Four steel cores, each 11.5 mm long, sit on a stepper motor's shaft with ring magnets between them. You are designing the sheet they are stacked from.

What it meets, from the shaft axis:
- Shaft seat 9.98 across, with one straight keyway 3.02 wide, its floor 4.15 from the axis.
- Magnets: 32 outside, 10.2 bore, flat against the core ends.
- Stator: bore 35, teeth 0.9 wide at 7.2° pitch. The air gap is 0.06, reached by grinding the finished rotor.

The motor steps 1.8° with two phases. The two middle cores must stand half a tooth from the outer two, on that same keyway and with the same sheet. All cores together pass 2.35 N·m to the shaft. Sheets must lock into a core before assembly. Iron near 100 °C. Volume: 4.4 million sheets a year.

Fifty teeth match the stator's 7.2° pitch, and four steps to a pitch give 1.8°. They are 0.9 wide and 1.2 deep, on a diameter ground to 34.88. The die cuts the sheet's outside at 35.1, for 0.11 of stock a side. A sheet cut at 34.88 would leave nothing to grind, and truing the rotor would then open the gap beyond 0.06. The tooth gaps run out through the stock, so the ground teeth have their right width.

The half-tooth shift comes from the bore. A tongue 3 wide stands 1.8° from the middle of a tooth gap. Turn a core over and its teeth move by 3.6°, half a pitch, while the tongue still fits the keyway. No second die or indexing fixture is needed.

The tongue's tip is 4.25 from the axis, 0.1 clear of the keyway's floor, so the round bore does the centring. Notches of 0.8 at its roots keep the punch's corner radii off the shaft. Over all sheets the tongues see about 23 MPa.

The sheet is 0.5 mm M400-50A from a progressive die. Five 2 mm dimples at radius 12 lock each sheet to the next with 0.02 of grip. A core is 22 of these sheets and a last one that the same die pierces right through at the dimples. Otherwise pegs would stand 0.25 out of the core's end and hold a magnet off.

The model, in CadQuery:

```python
"""Rotor lamination."""

import math
import cadquery as cq

SHEET = 0.5
BORE, AIR_GAP = 35, 0.06  # the least gap: the bands of bore and rotor only widen it
ROTOR_TEETH = 50
TOOTH_W = 0.9
ROTOR_TOOTH_H = 1.2
GAP_ROOT_W = 0.9
DIMPLE_D, DIMPLE_H, DIMPLE_PRESS = 2, 0.25, 0.02  # half-sheared pegs that lock each sheet to the next
ROTOR_DIMPLES, ROTOR_DIMPLE_R = 5, 12
ROTOR_D = BORE - 2 * AIR_GAP  # as ground
GRIND_STOCK = 0.11  # a side, left on the sheet's outside; the tooth gaps run out through it
TOOTH_PITCH = 360 / ROTOR_TEETH
CORE_BORE = 10
KEY_W, KEY_AT, KEY_RELIEF = 3, 4.25, 0.8  # a tongue in each sheet's bore, with a notch at either root
KEY_OFFSET = TOOTH_PITCH / 4  # from the tongue to a tooth gap, so that a core turned over stands half a tooth on
OUTWARD = (False, True, False)


def tooth_gap(tip, depth):
    """The gap between two trapezoidal teeth, on +x: from 0.2 clear of their tip radius to depth further out (or in, if negative)."""
    half_angle = math.radians(TOOTH_PITCH / 2) - TOOTH_W / 2 / tip
    x, y, root = tip * math.cos(half_angle), tip * math.sin(half_angle), tip + depth
    past = 0.2 / abs(depth)
    x, y = x + (x - root) * past, y + (y - GAP_ROOT_W / 2) * past
    return (
        cq.Workplane("XY")
        .polyline([(x, -y), (root, -GAP_ROOT_W / 2), (root, GAP_ROOT_W / 2), (x, y)])
        .close()
        .extrude(SHEET)
    )


def rotor_disc(diameter):
    gap = tooth_gap(ROTOR_D / 2, -ROTOR_TOOTH_H).val()
    gaps = (
        cq.Workplane("XY")
        .polarArray(0, KEY_OFFSET, 360, ROTOR_TEETH)
        .eachpoint(lambda loc: gap.moved(loc))
    )
    return cq.Workplane("XY").circle(diameter / 2).extrude(SHEET).cut(gaps)


def keyed_bore():
    notches = cq.Workplane("XY").box(
        (CORE_BORE + KEY_RELIEF) / 2, KEY_W + 2 * KEY_RELIEF, SHEET, centered=OUTWARD
    )
    tongue = cq.Workplane("XY", origin=(KEY_AT, 0, 0)).box(CORE_BORE, KEY_W, SHEET, centered=OUTWARD)
    return cq.Workplane("XY").circle(CORE_BORE / 2).extrude(SHEET).union(notches).cut(tongue)


dimples = (
    cq.Workplane("XY")
    .polarArray(ROTOR_DIMPLE_R, 0, 360, ROTOR_DIMPLES)
    .circle(DIMPLE_D / 2)
    .extrude(DIMPLE_H)
)
pegs = (
    cq.Workplane("XY", origin=(0, 0, SHEET))
    .polarArray(ROTOR_DIMPLE_R, 0, 360, ROTOR_DIMPLES)
    .circle((DIMPLE_D + DIMPLE_PRESS) / 2)
    .extrude(DIMPLE_H)
)

result = rotor_disc(ROTOR_D + 2 * GRIND_STOCK).cut(keyed_bore()).cut(dimples).union(pegs)
```
